Hired trucks get brushed by straps and door frames. The lidar on top of this one needs a guard against knocks from the side.

- Datum: lidar axis and the head's top face.
- Lidar: 82 mm diameter up to height 49, then a 62 mm window up to 81, and a cap of the same diameter up to 117.
- The window must stay clear from height 49 to 69.
- Two posts of 10 mm aluminium end at height 70, with M4 threads, 82 ahead of the axis and 45 to each side. One M4 screw from below holds each to the head's top, a 1.5 mm steel sheet.
- The head's top reaches 94 ahead, 68 behind and 72 to each side; don't overhang it.
- A hand may press on the rear edge with 50 N.
- The guard should come off without removing the lidar.
- 200 a year, indoors.

The view leaves one place for a guard: a level plate on the posts, just above the clear band. It is a flat piece of 3 mm 5052-H32, laser-cut and left bare, as it needs no coating indoors.

A 66 mm hole surrounds the window with 2 mm of play. It also passes the 62 mm cap, so the plate lifts off over the lidar after two screws.

The outline reaches 94 ahead, 54 behind and 55 to each side. That is 13 mm or more beyond the lidar's widest part, so a flat obstacle meets the plate first. On a rigid foot, each post would give 1 mm for about 300 N at its top. A sideways knock on the rear edge turns the plate about the posts, and about 180 N there would close the 2 mm round the window. But that puts 20 N m on each foot, and the head's 1.5 mm sheet yields round a foot at 2 to 3 N m. As drawn, the guard stands only a light brush, and a harder knock reaches the lidar. The head needs a steel plate of 110 x 45 x 6 mm under its top, clamped by both posts' screws, which get 6 mm longer. Even then, a knock of 180 N reaches the lidar. The corners have 8 mm radii.

The plate hangs on its front edge only. With 50 N on the rear edge, the narrow strips beside the hole see about 45 MPa. The screws are the tighter place: they are 136 mm from that edge, and each takes 3.4 N m. Some 30 mm of the plate's width, less the 4.5 mm hole, carries that at about 90 MPa. 5052-H32 yields at 160 MPa or more, so the guard itself is safe. The posts pass the same 3.4 N m on to the head's sheet, which yields a little at their feet until it has the steel plate under it. The cap still stands 44 mm above the plate and isn't protected from above. A strap or rail that passes over or under the plate can still reach the lidar from the side.

The part in CadQuery (millimetres):

```python
"""Lidar guard, drawn in its place on the truck.

The lidar's axis is at x = 62, y = 0, and the head's top face at z = 1783; "ahead" is toward -x.
"""

import cadquery as cq

SIDES = (1, -1)
CLEAR = {3: 3.4, 4: 4.5, 5: 5.5, 6: 6.6, 8: 9, 10: 11, 12: 13.5}  # ISO 273 medium


def both(points):
    """Points (x, y) and their images across the centre line."""
    return [(x, s * y) for s in SIDES for x, y in points]


HEAD_FRONT = -32
LIDAR_X = 62
GUARD_Z = 1853
GUARD_T = 3
PILLARS = both([(-20, 45)])

guard = (
    cq.Workplane("XY", origin=(0, 0, GUARD_Z))
    .moveTo((HEAD_FRONT + LIDAR_X + 54) / 2, 0)
    .rect(LIDAR_X + 54 - HEAD_FRONT, 110)
    .extrude(GUARD_T)
    .edges("|Z")
    .fillet(8)
    .pushPoints([(LIDAR_X, 0)])
    .circle(66 / 2)
    .cutBlind(GUARD_T)
    .pushPoints(PILLARS)
    .circle(CLEAR[4] / 2)
    .cutBlind(GUARD_T)
)

result = guard
```
